This is the upper of two spring leaves in a fishing line clipper. It carries one edge and helps to reopen the jaws.

Datum: x runs from the tail pivot toward the edge, z from the plane where the edges meet.
- Up to x = 20 it lies back to back with the other leaf, on a plane that drops 2.5 degrees toward the tail.
- Square to that plane: a 4.9 mm hollow pivot at x = 0, and a 2.0 mm rivet, which swells when set, 9 mm ahead.
- A 4.0 mm post turns freely at x = 62.5, parallel to z.
- A lever presses on the outer face near x = 57.5, with about 130 N at the cut.
- The edge is at x = 68.5, 1 mm above the plane at rest and on it when shut. The cut loads it with 80 N.
- At x = 20 it is also preloaded by 1 degree.
- Tool eyes 7.6 mm wide sit on the tail.
- A clip with 3.5 mm of room passes from the pivot's 4.2 mm bore round the tail end.
- Often wet; 200,000 a year.

The leaf is both blade and spring, so it is hardened stainless 420, pressed from 1.2 mm strip. At the post it bends 0.88 mm to shut plus 0.74 mm of preload: 3 x 1.2 x 1.62 / (2 x 42.5²) = 0.16% strain for an even width, and some 350 MPa at the narrower root, with no line in the jaws. A cut adds to that, but the hardened steel yields only above 1000 MPa.

In the clipper it rises from x = 20 at 4 degrees to the meeting plane, then a lip turns down at 75 degrees. Shutting uses only 1.2 degrees of the rise, so the edges touch and the leaf bodies do not. A ground bevel leaves a 45 degree wedge, slightly concave in plan.

The model shows the leaf free, as it leaves the press tool. Pressed to the 4 degrees at which it sits, it would have no preload at all. So it is bent 1 degree wider at x = 20 and rises at 5 degrees, with its edge 1.85 mm above the plane. Assembly springs it in to 4 degrees and 1 mm.

The post hole is 4.2 mm, for 0.2 mm of play. The others are 5.0 and 2.1 mm. The tail is 7.8 mm wide, to cover the tool eyes, and ends 5.2 mm behind the pivot. That leaves 3.1 mm beside the bore for the clip to pass. Inside bend radii are 1.8 mm, 1.5 times the strip, so that it forms without cracking.

The model, in FreeCAD:

```python
"""Upper leaf, free, as pressed; in the clipper it sits sprung in by LEAF_FREE from ROOT_X."""

from math import cos, radians, sin

import FreeCAD as App
import Part
from FreeCAD import Vector

LEAF_T = 1.2
BEND_R = 1.5  # inside radius of bends, in thicknesses
TAIL_X, BELLY_X, EDGE_X = -5.2, 34, 68.5
TAIL_W, BELLY_W, JAW_W = 7.8, 15.5, 12
ROOT_X, SPLAY = 20, 4  # the leaves bend apart here, far enough ahead not to pry the rivet open
TAIL_LEAN = 2.5  # the lower leaf takes more of the bend, so that the tools fold over the upper
LEAF_FREE = 1  # preload: the leaf is bent so many degrees wider than it sits
GAP = 2  # between the edges at rest
LIP_ANGLE, LIP_SWEEP, LIP_STOCK = 75, 30.5, 3  # slope, radius in plan, and strip that the lip takes up
EDGE_R, EDGE_BEVEL = 30, 60  # concave edge; bevel and lip make a wedge of 45 degrees
RIVET_X, RIVET_HOLE, EYELET_HOLE = 9, 2.1, 5
POST_X, POST_HOLE = 62.5, 4.2


def polar(length, angle):
    return Vector(length * cos(radians(angle)), 0, length * sin(radians(angle)))


def bent_strip(start, corner, end):
    """Side profile of a strip with one bend, from the corners of its centre line."""
    d1, d2 = (corner - start).normalize(), (end - corner).normalize()
    n1 = Vector(-d1.z, 0, d1.x) * (LEAF_T / 2)
    n2 = Vector(-d2.z, 0, d2.x) * (LEAF_T / 2)
    radius = (BEND_R + 0.5) * LEAF_T
    half = d1.getAngle(d2) / 2
    setback = radius * sin(half) / cos(half)
    t1, t2 = corner - d1 * setback, corner + d2 * setback
    centre = corner + (d2 - d1).normalize() * (radius / cos(half))

    def line(a, b):
        return Part.LineSegment(a, b).toShape()

    def arc(a, b):
        middle = centre + (a + b - centre * 2).normalize() * (a - centre).Length
        return Part.Arc(a, middle, b).toShape()

    return Part.Face(Part.Wire([
        line(start + n1, t1 + n1),
        arc(t1 + n1, t2 + n2),
        line(t2 + n2, end + n2),
        line(end + n2, end - n2),
        line(end - n2, t2 - n2),
        arc(t2 - n2, t1 - n1),
        line(t1 - n1, start - n1),
        line(start - n1, start + n1),
    ]))


def sweep_round(profile, pivot, axis):
    """Turn a side profile about the axis, far enough both ways to span the leaf."""
    return profile.rotated(pivot, axis, -30).revolve(pivot, axis, 60)


def round_corners(shape, x, radius):
    """Round the upright edges at x."""
    edges = [
        e for e in shape.Edges
        if all(abs(v.X - x) < 1e-5 for v in e.Vertexes)
        and abs(e.Vertexes[0].Y - e.Vertexes[-1].Y) < 1e-5
    ]
    return shape.makeFillet(radius, edges)


leaf = Part.Face(Part.makePolygon([
    Vector(TAIL_X, -TAIL_W / 2, -10),
    Vector(BELLY_X, -BELLY_W / 2, -10),
    Vector(EDGE_X + LIP_STOCK, -JAW_W / 2, -10),
    Vector(EDGE_X + LIP_STOCK, JAW_W / 2, -10),
    Vector(BELLY_X, BELLY_W / 2, -10),
    Vector(TAIL_X, TAIL_W / 2, -10),
    Vector(TAIL_X, -TAIL_W / 2, -10),
])).extrude(Vector(0, 0, 20))
leaf = round_corners(leaf, BELLY_X, 250)
leaf = round_corners(leaf, TAIL_X, 1.5)
leaf = round_corners(leaf, EDGE_X + LIP_STOCK, 0.6)


def leaf_form(lean):
    """The formed strip: flat tail, rising spring, curved lip."""
    root = Vector(ROOT_X, 0, LEAF_T / 2)
    end = Vector(EDGE_X, 0, GAP / 2) + polar(LEAF_T / 2, 90 - LIP_ANGLE) + polar(LIP_STOCK, -LIP_ANGLE)
    rise, fall = polar(1, SPLAY), polar(1, -LIP_ANGLE)
    knee = root + rise * ((end - root).cross(fall).y / rise.cross(fall).y)
    spring = bent_strip(root - polar(40, lean), root, root + polar(40, SPLAY))
    spring = spring.translated(Vector(0, -JAW_W, 0)).extrude(Vector(0, 2 * JAW_W, 0))
    pivot = Vector(EDGE_X + LIP_SWEEP, 0, GAP / 2)
    lip = sweep_round(bent_strip(root + polar(30, SPLAY), knee, end), pivot, polar(1, 90 + SPLAY))
    return spring.fuse(lip).removeSplitter()


lean = TAIL_LEAN - LEAF_FREE  # built with the jaw as it sits; the last turn brings the tail to TAIL_LEAN
root_line = Vector(ROOT_X, 0, 0)

tail_holes = [
    Part.makeCylinder(
        diameter / 2,
        20,
        root_line + polar(x - ROOT_X, lean) - polar(10, 90 + lean),
        polar(1, 90 + lean),
    )
    for x, diameter in ((0, EYELET_HOLE), (RIVET_X, RIVET_HOLE))
]
post_hole = Part.makeCylinder(POST_HOLE / 2, 20, Vector(POST_X, 0, -10))

# ground bevel
edge = Vector(EDGE_X, 0, GAP / 2)
top, bottom = edge + polar(5, EDGE_BEVEL), edge - polar(5, EDGE_BEVEL)
depth = polar(5, EDGE_BEVEL - 90)
bevel = sweep_round(
    Part.Face(Part.makePolygon([top, bottom, bottom + depth, top + depth, top])),
    Vector(EDGE_X + EDGE_R, 0, 0),
    Vector(0, 0, 1),
)

result = leaf_form(lean).common(leaf)
for tool in tail_holes + [post_hole, bevel]:
    result = result.cut(tool)
result = result.rotated(root_line, Vector(0, 1, 0), -LEAF_FREE)

Part.show(result)
```
